A pendant lamp hangs from a hollow steel ball in a socket. The ball must lean but must not spin, and this pin stops it. All sizes are from the ball's centre, along the pin's axis.

The ball has a flat at 5.7 mm with a 3.5 mm hole through it. Inside, the hole opens into an 8 mm recess round the ball's own axis, at right angles to the pin. A 7 mm passage for wires must stay free there. The socket's wall runs from 6.25 to 8 mm and has a slot 4.6 mm wide and 9 mm long, lengthwise along the socket. Nothing may stand out of the socket.

The ball turns 90 degrees about the pin's axis and leans 15 degrees either way along the slot. Twisting the lamp puts 2.5 N·m on the pin. It must never need retightening. We build 1,500 lamps a year.

Since nobody will retighten it, the pin is a solid rivet rather than a screw. It is turned from C10C cold-heading steel, which is soft enough to upset, and plated.

The head is round, 4.5 mm across, because it must turn through 90 degrees in its slot. With 0.05 mm a side it lets the ball spin by only about 0.4 degrees. It stands 1.9 mm above the flat and so ends at 7.6 mm. At 15 degrees of lean its edge reaches 4.1 mm from the middle of a slot that ends at 4.5 mm.

The socket's 8 mm surface sets the head's height. The edge of its flat end is √(7.6² + 2.25²) = 7.93 mm from the ball's centre, and stays inside at every lean. A 2.2 mm head would have only its middle inside: its edge would be √(7.9² + 2.25²) = 8.2 mm from the centre, and come out by 0.2 mm both upright and leaning.

The 3.5 mm shank fills the hole. Its tail is upset to 4.5 mm in the recess, 0.5 mm thick and hollowed flush with the 7 mm passage, so it holds the pin without touching the wires.

The twist gives 2.5 N·m / 6.9 mm = 360 N on the head. At the flat the shank bends with 360 × 1.2 / 4.2 mm³ = 103 MPa.

The model, in CadQuery:

```python
"""Swivel pin as riveted, head up. z = 0 is the ball's flat, 5.7 mm from the ball's centre."""

import cadquery as cq

WIRE_BORE = 7
PIN_D = 4.5
PIN_HEAD = 1.9  # keeps the edge of its flat end inside the socket
PIN_SHANK = 3.5
PIN_SEAT = 5.7
RECESS_D = 8

bore = cq.Workplane("XZ", origin=(0, 0, -PIN_SEAT))
recess = bore.circle(RECESS_D / 2).extrude(PIN_D, both=True)
wire = bore.circle(WIRE_BORE / 2).extrude(PIN_D, both=True)

shank = cq.Workplane("XY").circle(PIN_SHANK / 2).extrude(-PIN_SEAT)
head = cq.Workplane("XY").circle(PIN_D / 2).extrude(PIN_HEAD)

pin = (
    cq.Workplane("XY")
    .circle(PIN_D / 2)
    .extrude(-PIN_SEAT)
    .intersect(recess)
    .union(shank)
    .union(head)
    .cut(wire)
)

result = pin
```
